In a suction foot, a fan spins a ring of water in a chamber. This piece closes the chamber's top, carries the fan's motor above and cools it. Twelve are needed a year.

From the shaft's axis (mm):

- It lies in a round recess of radius 48, 3 deep. A slot of the same depth, 24.4 wide, runs on from it at -123° to radius 63.2.
- Motor: base 44 across, four M3 screws from below on a 25 circle, first at 0°; 41 W of heat.
- Shaft 6, with a pressed-in lip seal, 12 outside and 2 thick.
- The fan's hub turns 0.7 below, so nothing may stick out.
- Water touches the underside outside radius 40.
- Air must pass up into the motor's room, radius 31.5. A membrane ring, radius 18 to 35, is stuck underneath across its way.
- A controller's heat block, 10 x 24, stands at radius 57, -123°, with 9 W. Feed water lies beneath.

Heat decides the material. From the motor's edge to the water, a 3 mm disc of aluminium 6061 has ln(40/22) / (2π x 167 x 0.003) = 0.19 K/W. That is 8 K at 41 W, and the air holes may add half as much again. Stainless steel would be some ten times worse.

The sheet is laser-cut to a radius of 47.8 mm, with 0.2 to spare in the recess for glue. A tongue 24 mm wide reaches to radius 63, so the heat block stands wholly on metal, most of it over the feed water.

Sixteen 6 mm air holes on radius 27 fit between the motor's base and the wall of its room. The membrane covers them all with 5 mm or more to stick on. The seal's bore is reamed to 12 mm. The motor's screws are countersunk from below to 6.8 mm, which keeps their heads out of the fan's way.

CAD program (OpenSCAD, mm):

```openscad
// Chamber roof. The motor stands on it in heat paste. Its 41 W of loss cross 0.2 to 0.3 K/W to the water ring: the seat stays under 50 C, the winding near 110 C.

$fn = 96;
eps = 0.01;

M3_CLEAR = 3.4;  // clearance hole
M3_FLUSH = 6.8;
CHAMBER_R = 47;
ROOF_SEAT_R = CHAMBER_R + 1;
ROOF_R = ROOF_SEAT_R - 0.2;
ROOF_T = 3;
AIR_HOLE_R = 27;
AIR_HOLE_D = 6;
AIR_HOLES = 16;
SHAFT_SEAL_D = 12;
MOTOR_PCD = 25;
MOTOR_SCREWS = 4;
ESC_ANGLE = -123;
HEAT_BLOCK = [10, 24, 20];
TONGUE_END = 63;

module circle_of(radius, count) {
    for (k = [0 : count - 1])
        rotate(k * 360 / count)
            translate([radius, 0])
                children();
}

module roof_blank() {
    difference() {
        union() {
            circle(ROOF_R, $fn = 240);
            rotate(ESC_ANGLE)  // the tongue under the heat block
                translate([0, -HEAT_BLOCK[1] / 2])
                    square([TONGUE_END, HEAT_BLOCK[1]]);
        }
        circle_of(AIR_HOLE_R, AIR_HOLES)  // air leaves by these, behind the membrane
            circle(d = AIR_HOLE_D);
    }
}

// countersunk from below
module screw_hole() {
    translate([0, 0, -eps]) {
        cylinder(h = ROOF_T + 2 * eps, d = M3_CLEAR);
        cylinder(h = M3_FLUSH / 2 + eps, r1 = M3_FLUSH / 2 + eps, r2 = 0);
    }
}

difference() {
    linear_extrude(ROOF_T) roof_blank();
    translate([0, 0, -eps])
        cylinder(h = ROOF_T + 2 * eps, d = SHAFT_SEAL_D);  // reamed
    circle_of(MOTOR_PCD / 2, MOTOR_SCREWS)  // the screws' heads are set in sealant
        screw_hole();
}
```
